Where a cross shaft enters its bearing in a universal joint, grease must stay in and workshop dust must stay out. This part closes the inner side of the bearing bore and carries the shaft seal.

Distances are from the cheek's inner face, positive toward the bearing.
- Cheek bore: 41.955 mm, straight through.
- The bearing's inner ring begins at +4 mm and turns with the shaft.
- Shaft: 25 mm, swinging up to 40° each way.
- Seal: bought, 25 × 35 × 7 mm.
- Free room on the inner side: 15 mm, out to 68 mm diameter.
- Old grease must be able to escape past the seal when new grease is pumped in.
- No working load. It must not creep out under grease pressure.
- Yearly need: 480.

This is a seal carrier with no load, so plain C45 bar, turned and blackened, is enough. A 3.5 mm spigot of 42.035 mm goes into the 41.955 mm bore. The 0.08 mm of interference holds the ring against grease pressure without screws, and the spigot stops 0.5 mm short of the bearing's turning inner ring.

A 58 mm flange, 6 mm thick, seats on the cheek and sets the depth. The seal's 35 mm seat is 7 mm deep, so the seal sits flush, and it ends at a ledge with a 27 mm bore that clears the shaft by 1 mm all round. The seat opens away from the bearing, so the seal can go in with its lip outward and let old grease pass.

The seal seat is bored with the ring held on its spigot, which keeps seal and bearing bore on one axis.

The model, in FreeCAD:

```python
"""Dust ring."""

import FreeCAD as App
import Part
from FreeCAD import Vector

PIVOT_D = 42
PIVOT_SEAT = PIVOT_D - 0.045
DUST_D, DUST_T, DUST_SPIGOT = 58, 6, 3.5
SEAL_D, SEAL_W = 35, 7  # DIN 3760; its lip looks outward, so that old grease can leave
SHAFT_D = 25  # the shaft that swings in the seal


def section(outside, bore):
    """The half section of a turned piece from its outside and its bore, each as (diameter, z) with z rising."""
    points = [Vector(d / 2, 0, z) for d, z in outside + bore[::-1]]
    return Part.Face(Part.makePolygon(points + points[:1]))


DUST_OUTSIDE = [(DUST_D - 2, -DUST_T), (DUST_D, 1 - DUST_T), (DUST_D, 0), (PIVOT_SEAT + 0.08, 0), (PIVOT_SEAT + 0.08, DUST_SPIGOT - 0.5), (PIVOT_SEAT - 0.92, DUST_SPIGOT)]
DUST_BORE = [(SEAL_D + 1, -DUST_T), (SEAL_D, 0.5 - DUST_T), (SEAL_D, SEAL_W - DUST_T), (SHAFT_D + 2, SEAL_W - DUST_T), (SHAFT_D + 2, DUST_SPIGOT)]

ring = section(DUST_OUTSIDE, DUST_BORE).revolve(Vector(0, 0, 0), Vector(0, 0, 1), 360)

result = ring
Part.show(result)
```
